An air cylinder has a small adjusting needle in each end cap, and users must not be able to wind it right out under pressure. Your part blocks its way while leaving the hand key free to reach it.

The hole in the aluminium cap, measured from the outer face: M8 x 0.5 thread to 3.75 mm, then plain 7.5 mm bore to a shoulder at 4.5 mm, where it narrows to 6 mm. The needle's head is 4.5 mm across and moves through your part. Its 5.8 mm collar has to stop at 4.5 mm depth.

Load: someone turns the needle hard against the stop with 0.5 N m, about 500 N on its M5 thread. Your part must not unscrew along with it, but a service fitter must be able to take it out. Keep it flush with the outer face. Quantity 20,000 a year.

The hole asks for a threaded ring, and at this size it comes complete off a bar lathe. C360 brass turns quickly and suits damp air.

The ring is 4.5 mm long, so it lands on the shoulder with its top flush. A plain 7.3 mm nose clears the hole below the tapped length, and the outer 3 mm carries the M8 x 0.5 thread.

The 4.7 mm hole gives the needle's head 0.1 mm a side and catches 0.55 mm of collar all round. At 500 N that narrow face sees about 500 / 9 = 55 MPa.

Screwed down to 1 N m with thread locker, the ring resists turning at its thread, near 4 mm radius. The collar rubs at only 2.6 mm, so it has the shorter lever and can't undo the ring.

A slot across the top, 1.2 mm wide and 0.8 mm deep, lets a fitter remove it with a forked driver.

The part in build123d (millimetres):

```python
"""Needle retainer. Its top at z = 0 lies flush with the cap's outer face."""

from build123d import *

RETAINER_D = 8
RETAINER_ID = 4.7
RETAINER_L, RETAINER_THREAD_L, RETAINER_NOSE_D = 4.5, 3, 7.3
RETAINER_SLOT_W, RETAINER_SLOT_DEPTH = 1.2, 0.8


def half_section(*corners):
    """The face (radius, z) that a turned shape is revolved from."""
    with BuildSketch(Plane.XZ) as section:
        with BuildLine():
            Polyline(*corners, close=True)
        make_face()
    return section.sketch


def retainer_profile():
    """(radius, z) of the retainer's outside, from the nose that seats in the cap, over the thread, to its top."""
    nose_r, thread_r = RETAINER_NOSE_D / 2, RETAINER_D / 2
    return [(nose_r, -RETAINER_L), (nose_r, nose_r - thread_r - RETAINER_THREAD_L), (thread_r, -RETAINER_THREAD_L), (thread_r, 0)]


with BuildPart() as ring:
    revolve(half_section((RETAINER_ID / 2, -RETAINER_L), *retainer_profile(), (RETAINER_ID / 2, 0)), Axis.Z)
    Box(2 * RETAINER_D, RETAINER_SLOT_W, 2 * RETAINER_SLOT_DEPTH, mode=Mode.SUBTRACT)

result = ring.part
```
